This part holds one electrode in a gel tank, under buffer, and makes the watertight connection through the tank's wall. Datum: where the plug's axis meets the inside of that wall, which leans 0.5 degrees, its foot inward.

The well is 151 mm long from the wall. It reaches 9 mm from the axis towards the gel and 12.9 mm the other way, with R7 corners. The gel tray's two end stops stand in it, 18 to 23 mm and 148 to 151 mm from the wall, and leave only 7.7 mm from the axis there. Rests lie 16.5 mm below the axis. The gel spans 23 to 148 mm from the wall; its platform is 4 mm above the axis, and the 0.2 mm platinum wire must run below that, guarded from fingers and cloths. An M4 stud enters 8.6 mm from outside and screws into a brass dome nut, 7 mm across flats and 8 mm long, with the wire soldered on. Neither nut nor solder may get wet; casting resin is allowed. The seal is an O-ring, 6.5 x 1.5 mm. We'll build 5,000 a year.

The stud can do two jobs: carry the current, and pull the holder against the wall hard enough to seal. So a round seat, 12.4 mm across and tilted 0.5 degrees to match the wall, stands out from the end. Its groove is 1.15 mm deep and 1.95 mm wide, which squeezes the O-ring by 0.35 / 1.5 = 23% and leaves it room to spread.

Behind the seat, a block 23.5 mm high houses the nut. From there a 14.5 mm bar runs on to 149.4 mm from the wall. A trough 4 mm deep in its top guards the wire, whose bed lies 6 mm below the axis. The trough is 15.5 mm wide, so on its own it would let a 12 mm fingertip, bare or in a cloth, reach the wire. Twelve ribs therefore cross it, 4 mm high and 1.2 mm thick at 10 mm pitch, each with a 1 mm slot, open at the top, for the wire. With draft, their tops are 8.9 mm apart, and between them a fingertip sinks only 6 - √(6² - 4.45²) = 2.0 mm. The wire passes through two 1.2 mm holes, 121 mm apart.

The underside is one open hollow with 2 mm walls. Turned over, it is a mould for the resin, which buries nut and solder and leaves no pocket for old buffer. PC suits buffer and detergent. It is moulded in black to mark polarity, with a side core for the seat.

The part in build123d (millimetres):

```python
"""Black holder, the way up it is used.

The origin is on its underside, 16.5 mm below the plug's axis and 2.4 mm from the tank's wall;
x points to that wall, y away from the gel.
"""

from math import radians, tan
from build123d import *

DRAFT, WALL = 0.5, 2.5
LEAN = tan(radians(DRAFT))
TOP = 68  # tank rim, above the tank's underside
STANDING, HANGING = (Align.CENTER, Align.CENTER, Align.MIN), (Align.CENTER, Align.CENTER, Align.MAX)
STEP = 0.5
REST_H = 1
PLUG_Z = 20
PLUG_HOLE = 4.2
PAD_X = -3
HOLDER_X, HOLDER_Z, HOLDER_L, HOLDER_R, HOLDER_T = -8.8, WALL + REST_H, 147, 6, 2
HOLDER_IN, HOLDER_OUT = 7.5, 12  # from the plug's axis
BAR_H, TROUGH = 14.5, 4
RIB_T, RIB_PITCH, RIBS, WIRE_SLOT = 1.2, 10, 12, 1  # across the trough; the wire lies in the ribs' slots
BLOCK_L, BLOCK_H = 17, 23.5
AXIS_H, WEB_H = PLUG_Z - HOLDER_Z, BAR_H - TROUGH
SEAT_D, SEAT_X = 12.4, PAD_X - WALL - STEP - (TOP - PLUG_Z) * LEAN  # bears on the tank's wall
SEAT = Pos(SEAT_X - HOLDER_X, 0, AXIS_H) * Rot(0, 90 + DRAFT, 0)
RING_BORE = 6.5
GROOVE_W = 1.95
GROOVE_DEPTH = 1.15
WIRE_HOLE = 1.2
WIRE_HOLES_X = (-21, -142)


def holder_plan(side, length, inset=0):
    """Outline of bar or block; the outer corners follow the tank's."""
    with BuildSketch() as plan:
        with Locations((-length / 2, side * (HOLDER_OUT - HOLDER_IN) / 2)):
            Rectangle(length - 2 * inset, HOLDER_IN + HOLDER_OUT - 2 * inset)
        outer = plan.vertices().group_by(Axis.Y)[-1 if side > 0 else 0].sort_by(Axis.X)
        fillet(outer if length == HOLDER_L else outer[-1], HOLDER_R - inset)
    return plan.sketch


def holder_hollow(side):
    """The underside of bar and block, and the two holes that the wire is threaded through"""
    bar, block = (holder_plan(side, length, HOLDER_T) for length in (HOLDER_L, BLOCK_L))
    with BuildPart() as hollow:
        extrude(bar, WEB_H - HOLDER_T, taper=DRAFT)
        extrude(block, BLOCK_H - HOLDER_T, taper=DRAFT)
        with Locations(*[(x, 0) for x in WIRE_HOLES_X]):
            Cylinder(WIRE_HOLE / 2, WEB_H, align=STANDING)
    return hollow.part


side = 1

bar, block, hollow = holder_plan(side, HOLDER_L), holder_plan(side, BLOCK_L), holder_hollow(side)
trough = split(holder_plan(side, HOLDER_L, HOLDER_T), Plane.YZ.offset(-BLOCK_L), Keep.BOTTOM)
with BuildPart() as holder:
    extrude(bar, BAR_H, taper=DRAFT)
    extrude(block, BLOCK_H, taper=DRAFT)
    extrude(trough.moved(Pos(Z=BAR_H)), -TROUGH, taper=DRAFT, mode=Mode.SUBTRACT)
    with BuildSketch(Plane.XY.offset(WEB_H)):  # ribs that keep a fingertip off the wire; their ends run into the trough's walls
        with Locations((-(BLOCK_L + HOLDER_L - HOLDER_T) / 2, side * (HOLDER_OUT - HOLDER_IN) / 2)), GridLocations(RIB_PITCH, 0, RIBS, 1):
            Rectangle(RIB_T, HOLDER_IN + HOLDER_OUT - HOLDER_T)
        Rectangle(2 * HOLDER_L, WIRE_SLOT, mode=Mode.SUBTRACT)
    extrude(amount=TROUGH, taper=DRAFT)
    add(hollow, mode=Mode.SUBTRACT)
    with Locations(SEAT):
        Cylinder(SEAT_D / 2, SEAT_X - HOLDER_X + 1, align=HANGING)
    with BuildSketch(SEAT):
        Circle(RING_BORE / 2 + GROOVE_W)
        Circle(RING_BORE / 2, mode=Mode.SUBTRACT)
    extrude(amount=-GROOVE_DEPTH, mode=Mode.SUBTRACT)
    with Locations(Plane.YZ * Pos(0, AXIS_H)):
        Hole(PLUG_HOLE / 2, 2 * HOLDER_T)

result = holder.part
```
